- Lid over the window through which a shaft coupling is tightened. It keeps fingers and wire offcuts away from the turning hubs.
- Datum: the middle of the four screw holes; mm.
- Housing face: flat, 72 wide, running from 36 on one side to 58 on the other along the shaft.
- Window: 54 along × 40 across, its middle 4 toward the 58 side.
- Screws: M3 threads, 7 deep, on 54 along × 57 across.
- A tray may pass 9 above the housing face.
- No load beyond a hand resting on it. Removed only for service.
- Quantity: 500 a year.

A flat lid with four holes is cheapest cut by laser from sheet, then drilled and countersunk in a jig. It is 6061-T6, 4 mm thick, which leaves 5 mm below the passing tray. The M3 heads are countersunk, so nothing stands above the surface. The countersinks take 1.7 mm of the thickness. An M3 × 10 enters 6 mm of the 7 mm thread.

The plate is 72 mm wide, flush with the housing, and 68 mm long. Because the window lies 4 mm off centre, the plate overlaps it by 3 mm at one end and 11 mm at the other, and by 16 mm at the sides. The short overlap is enough to cover, though not to seal. Corners have a 2 mm radius, and the part is tumbled and anodised.

The part in CadQuery (millimetres):

```python
"""Top plate."""

import cadquery as cq

CLEAR = {3: 3.4, 4: 4.5, 5: 5.5, 6: 6.6}
SUNK_HEAD = 6.72  # ISO 10642 M3
HOUSING_W = 72
TOP_L, TOP_T, TOP_PITCH, LID_R = 68, 4, (54, 57), 2

plate = (
    cq.Workplane("XY")
    .rect(TOP_L, HOUSING_W)
    .extrude(TOP_T)
    .edges("|Z")
    .fillet(LID_R)
    .faces(">Z")
    .workplane(origin=(0, 0, TOP_T))
    .rarray(*TOP_PITCH, 2, 2)
    .cskHole(CLEAR[3], SUNK_HEAD, 90)
)

result = plate
```
